The free inner edge of a fan guard's back sheet is 1,165 mm long and only 2 mm thick. It needs a stiffener on the inside.

- Datum: inner face of the sheet, its free edge, and its lower end.
- Across the sheet, the room lies between an opening that ends 69 mm from the free edge and a mesh frame that starts at 118 mm.
- Lower end: a turning damper comes within 13 mm of the sheet, up to a height of 115 mm in that strip.
- Upper end: the guard's top is at 1,163 mm.
- Depth: a belt pulley turns 70 mm in from the sheet.
- Load: a fitter leaning with 200 N at mid-length; constant vibration.
- The sheet is mild steel and is powder coated after this part is on.
- 300 a year.

A straight stiffener in a 49 mm strip calls for stock section, not a folded part. It is S235 angle, 30 x 30 x 3 mm, sawn square and welded on before coating. One leg lies flat on the sheet and the other stands 30 mm into the guard, which leaves 40 mm to the pulley.

The length is 1,035 mm. The rib starts 120 mm up, 5 mm above the damper's reach, and stops 8 mm under the guard's top.

With its ends held, 200 N at the middle gives 200 x 1,035 / 4 = 52 N m. On a section modulus of about 650 mm3 that is 80 MPa, and the rib bends by 1.6 mm. The sheet therefore stays off the damper. The piece needs no holes.

The model, in CadQuery:

```python
"""Guard rib. It stiffens the free inner edge of the guard's back sheet, from beside the damper to the top.

The origin is the angle's heel at mid-length. x = 0 is the sheet's inner face; x points into the guard, and y to the free edge, 114 mm away.
GUARD_RIB_ZS are heights above the floor, where the sheet's lower end is at 650.
"""

import cadquery as cq

GUARD_RIB = (30, 3)
GUARD_RIB_ZS = (770, 1805)


def angle_section(leg, t):
    return [(0, 0), (leg, 0), (leg, t), (t, t), (t, leg), (0, leg)]


half = (GUARD_RIB_ZS[1] - GUARD_RIB_ZS[0]) / 2

result = cq.Workplane("XY").polyline(angle_section(*GUARD_RIB)).close().extrude(half, both=True)
```
